A surgical robot cart needs weight low down, so that a shove at its handle doesn't tip it. Design the weight that lies on the floor plate at each side.

- At least 8 kg a side, as low as possible.
- Free floor at each side: 107 mm across the cart and 278 mm along it, between a foot actuator, the side panel and two frame posts.
- The floor plate has two M10 threads 190 mm apart, along the cart. Their line runs 52 mm outward of the actuator, and they lie evenly between the two posts.
- On one side a battery, 58 mm high, stands on top. Its two M4 screws are 154 mm apart, on a line 14 mm nearer the cart's middle than the M10 threads.
- A frame tube crosses 116 mm above the floor plate, over the battery.
- The cart is rolled over door sills, so nothing may shift or rattle.
- Needed for both sides of 60 carts a year.

Steel plate is dense, flat and needs no mould. One layer of S235, 90 x 260 x 25 mm, weighs 4.5 kg, so a pair gives 9 kg a side. The pair stands 50 mm high, and with the 58 mm battery on it, 8 mm stays free under the frame tube.

Two layers rather than one block keep each lift light and each cut within ordinary plate. Two 11 mm holes, 190 mm apart, let one pair of long M10 screws clamp both layers to the floor plate, so they can't rattle.

Every layer also has the battery's two M4 threads, 10 mm deep and blind. Only one layer in four uses them, but the fitter can't pick up a wrong piece. The corners have 8 mm radii. The outline is laser-cut, the threads are tapped, and the plate is powder coated.

The model, in CadQuery:

```python
"""Ballast."""

import math
import cadquery as cq


def tan(degrees):
    return math.tan(math.radians(degrees))


PITCH = {2.5: 0.45, 3: 0.5, 4: 0.7, 5: 0.8, 6: 1, 8: 1.25, 10: 1.5, 12: 1.75}
CLEAR = {2.5: 2.9, 3: 3.4, 4: 4.5, 5: 5.5, 6: 6.6, 8: 9, 10: 11, 12: 13.5}


def tapped_hole(d, depth):
    """A cutter for a blind tapped hole, with its mouth on z = 0."""
    r, core = d / 2, (d - PITCH[d]) / 2
    drill_depth = depth + 2 * PITCH[d]
    return (
        cq.Workplane("XZ")
        .polyline([
            (0, 0),
            (r, 0),
            (r, -depth),
            (core, -depth),
            (core, -drill_depth),
            (0, -drill_depth - core * tan(31)),
        ])
        .close()
        .revolve(360, (0, 0), (0, 1))
    )


BALLAST_T = 25
BALLAST_BOLT = 95
BATTERY, BATTERY_X, UNIT_EAR = (70, 29, 58), -14, 7  # it stands on the right ballast: half length, half width, height

result = (
    cq.Workplane("XY")
    .box(2 * 45, 2 * 130, BALLAST_T, centered=(True, True, False))
    .edges("|Z")
    .fillet(8)
    .faces(">Z")
    .workplane(origin=(0, 0, BALLAST_T))
    .pushPoints([(0, s * BALLAST_BOLT) for s in (1, -1)])
    .hole(CLEAR[10])
)

battery_tap = tapped_hole(4, 10)
for s in (1, -1):
    result = result.cut(battery_tap.translate((BATTERY_X, s * (BATTERY[0] + UNIT_EAR), BALLAST_T)))
```
